The supply plugs of a robot arm sit on one plate, which closes a sloping opening at the back of its cast base. 1,200 a year.

From the middle of the slope, x down it and y across, in mm:
- The slope is flat over 160 × 340. The base has M5 threads at x ±62, y ±50 and ±146.
- Two plug sockets are centred at (0, −10) and (0, 62). Each has a 93 × 43 flange, a 60 × 35 opening for its wires, and four M4 screws at ±41.5, ±16 from its centre.
- A brake button at (−15, −70) and an air fitting at (−15, −108) have M16 threads, 9 mm long, and nuts 4 mm thick.
- An M5 earth stud belongs at (−15, 112).

People plug and unplug heavy cables here by hand, in sticky mist. The sockets must be replaceable from outside.

Everything on this plate is a hole or a window in one plane, so it is laser-cut from flat steel and needs no tooling.

The thickness is 5 mm. That gives the M4 socket screws seven turns of thread in the plate itself, so no nuts are needed behind it and a socket can be changed from outside. It also leaves exactly 4 mm of thread for the nuts of the button and the air fitting. Heavy cables pull on the sockets, and a plate this thick hardly gives.

The outline is 144 × 316 mm with 6 mm corners, inside the flat of the slope. Eight 5.5 mm holes meet the base's threads and spread the clamping along the long sides. The button and air fitting get 16.2 mm holes.

Hands reach this plate often, so both edges of its rim are broken by 0.4 mm. Mild steel S235 is enough, painted against the mist. The paint is masked behind the plate under the earth stud's nut, and in front under the heads of the eight screws, because paint there could cut the base off from its earth.

The part in build123d (millimetres):

```python
"""Connector plate."""

import math
from collections import namedtuple
from build123d import *

Holes = namedtuple("Holes", "kind d depth plane points", defaults=[[(0, 0)]])  # drill, dimple, tap, ream, seat, bore, pocket, groove, recess or sink, down from the plane
Flat = namedtuple("Flat", "plane height discs", defaults=[None])  # a milled floor: all that stands above it, or what lies within the discs
Break = namedtuple("Break", "plane discs")  # a chamfer, milled round the outline of a face
Sheet = namedtuple("Sheet", "discs thickness holes windows", defaults=[()])  # holes: (x, y, diameter); windows: outlines


def polar(radius, angle, centre=(0, 0)):
    return (centre[0] + radius * math.cos(math.radians(angle)), centre[1] + radius * math.sin(math.radians(angle)))


def corners(x, y, centre=(0, 0)):
    return [(centre[0] + i * x, centre[1] + j * y) for i, j in ((1, 1), (-1, 1), (-1, -1), (1, -1))]


def heading(a, b):
    return math.degrees(math.atan2(b[1] - a[1], b[0] - a[0]))


def above(z):
    return Plane.XY.offset(z)


def shifted(points, by):
    return [(x + by[0], y + by[1]) for x, y in points]


def rounded(points, radius):
    return [(x, y, radius) for x, y in points]


PITCH = {2.5: 0.45, 3: 0.5, 4: 0.7, 5: 0.8, 6: 1, 8: 1.25, 10: 1.5, 12: 1.75, 16: 2, 20: 1.5, 27: 1.5, 30: 1.5}
TAP_DRILL = {2.5: 2.05, 3: 2.5, 4: 3.3, 5: 4.2, 6: 5, 8: 6.8, 10: 8.5, 12: 10.2, 16: 14, 27: 25.5}
LEAD_IN = 0.4
EDGE_BREAK, BREAK_DEPTH, SHEET_BREAK = 0.8, 1.5, 0.4  # on milled plates and castings, and how deep the chamfer mill's tip runs there; on sheet, flat like this plate or bent
GROOVE_W = 3
PLATE_T, PLATE_OUTLINE, PLATE_SCREWS = 5, rounded(corners(66, 152), 6), corners(62, 146) + corners(62, 50)
SOCKETS = [(0, -10), (0, 62)]
SOCKET_WINDOW = (60, 35)
SOCKET_SCREWS = corners(41.5, 16)
BRAKE_BUTTON, AIR_INLET, EARTH_STUD = (-15, -70), (-15, -108), (-15, 112)
CONNECTOR_SHEET = Sheet(PLATE_OUTLINE, PLATE_T, rounded(PLATE_SCREWS + [EARTH_STUD], 5.5) + rounded([BRAKE_BUTTON, AIR_INLET], 16.2),
                        [rounded(corners(SOCKET_WINDOW[0] / 2 - 2, SOCKET_WINDOW[1] / 2 - 2, at), 2) for at in SOCKETS])
SOCKET_TAPS = Holes("tap", 4, PLATE_T, above(PLATE_T), [p for at in SOCKETS for p in shifted(SOCKET_SCREWS, at)])


def outline(discs, inset=0.0):
    """A closed line drawn anticlockwise round discs (x, y, radius); a negative radius is a hollow corner."""
    discs = [(x, y, r - inset) for x, y, r in discs]
    if len(discs) == 1:
        return Wire.make_circle(discs[0][2], Plane((*discs[0][:2], 0)))
    normals = [heading(a, b) - math.degrees(math.acos((a[2] - b[2]) / math.dist(a[:2], b[:2]))) for a, b in zip(discs, discs[1:] + discs[:1])]
    edges = []
    for k, (a, b) in enumerate(zip(discs, discs[1:] + discs[:1])):
        sweep_angle = (normals[k] - normals[k - 1]) % 360 - 360 * (a[2] < 0)
        edges.append(Edge.make_three_point_arc(*(polar(a[2], normals[k - 1] + sweep_angle * f, a) for f in (0, 0.5, 1))))
        edges.append(Edge.make_line(polar(a[2], normals[k], a), polar(b[2], normals[k], b)))
    return Wire(edges)


def stack(discs, levels, plane=Plane.XY):
    """A body on one outline, through levels of (height, inset)."""
    if len(levels) == 2 and levels[0][1] == levels[1][1]:
        return Solid.extrude(plane.offset(levels[0][0]) * Face(outline(discs, levels[0][1])), plane.z_dir * (levels[1][0] - levels[0][0]))
    return Solid.make_loft([plane.offset(z) * outline(discs, inset) for z, inset in levels], ruled=True)


def spun(points, plane=Plane.XY):
    """A body of revolution about the plane's z, from points (radius, z)."""
    return plane * Solid.revolve(Face(Wire.make_polygon([(r, 0, z) for r, z in points])), 360, Axis.Z)


def pilot_depth(holes):
    return holes.depth + 3 * PITCH[holes.d]


def cutters(*patterns):
    """What mills, drills, taps, reamers and boring tools take away."""
    tools = []
    for h in patterns:
        if isinstance(h, Flat):
            tools.append(stack(h.discs or rounded(corners(900, 900), 1), [(0, 0), (h.height + 0.5, 0)], h.plane))
            continue
        if isinstance(h, Break):
            tip = EDGE_BREAK - BREAK_DEPTH
            outer, inner = (stack(h.discs, [(-BREAK_DEPTH, foot), (1, foot + side * (BREAK_DEPTH + 1))], h.plane) for side, foot in ((-1, tip - 0.1), (1, tip)))
            tools.append(outer.cut(inner))
            continue
        r, point = h.d / 2, math.tan(math.radians(31 if h.kind == "dimple" else 20))
        if h.kind == "tap":
            core = TAP_DRILL[h.d] / 2
            side = [(r, -h.depth), (core, -h.depth), (core, -pilot_depth(h)), (0, -pilot_depth(h) - core * point)]
        elif h.kind == "ream":
            side = [(r, -h.depth), (r - 0.1, -h.depth), (r - 0.1, -h.depth - 1), (0, -h.depth - 1 - (r - 0.1) * point)]
        elif h.kind in ("drill", "dimple"):
            side = [(r, -h.depth), (0, -h.depth - r * point)]
        elif h.kind == "sink":
            side = [(0, -r)]
        else:
            side = [(r, -h.depth), (0, -h.depth)]
        mouth = [(r + LEAD_IN, 0), (r, -LEAD_IN)] if h.kind in ("seat", "ream") else [(r, 0)]
        inner, outer = r - GROOVE_W / 2, r + GROOVE_W / 2
        tool = spun([(inner, 0), (outer, 0), (outer, -h.depth), (inner, -h.depth)] if h.kind == "groove" else [(0, 0), *mouth, *side])
        tools += [h.plane * (Pos(x, y) * tool) for x, y in h.points]
    return tools


def machine(*patterns):
    """Takes faces and holes from the part that is being built, one pattern after the other."""
    for pattern in patterns:
        add(cutters(pattern), mode=Mode.SUBTRACT, clean=False)


def machined(blank, *patterns):
    with BuildPart() as piece:
        add(blank)
        machine(*patterns)
    return piece.part


def flat_sheet(discs, thickness, holes, windows=()):
    with BuildPart() as sheet:
        with BuildSketch():
            add(Face(outline(discs)))
            for x, y, d in holes:
                with Locations((x, y)):
                    Circle(d / 2, mode=Mode.SUBTRACT)
            for window in windows:
                add(Face(outline(window)), mode=Mode.SUBTRACT)
        extrude(amount=thickness)
    return sheet.part


def edged_sheet(sheet):
    """Too long for the tumbler, so both edges of its rim are broken."""
    with BuildPart() as piece:
        add(flat_sheet(*sheet))
        chamfer([edge for face in piece.faces().filter_by(Plane.XY) for edge in face.outer_wire().edges()], SHEET_BREAK)
    return piece.part


result = machined(edged_sheet(CONNECTOR_SHEET), SOCKET_TAPS)
```
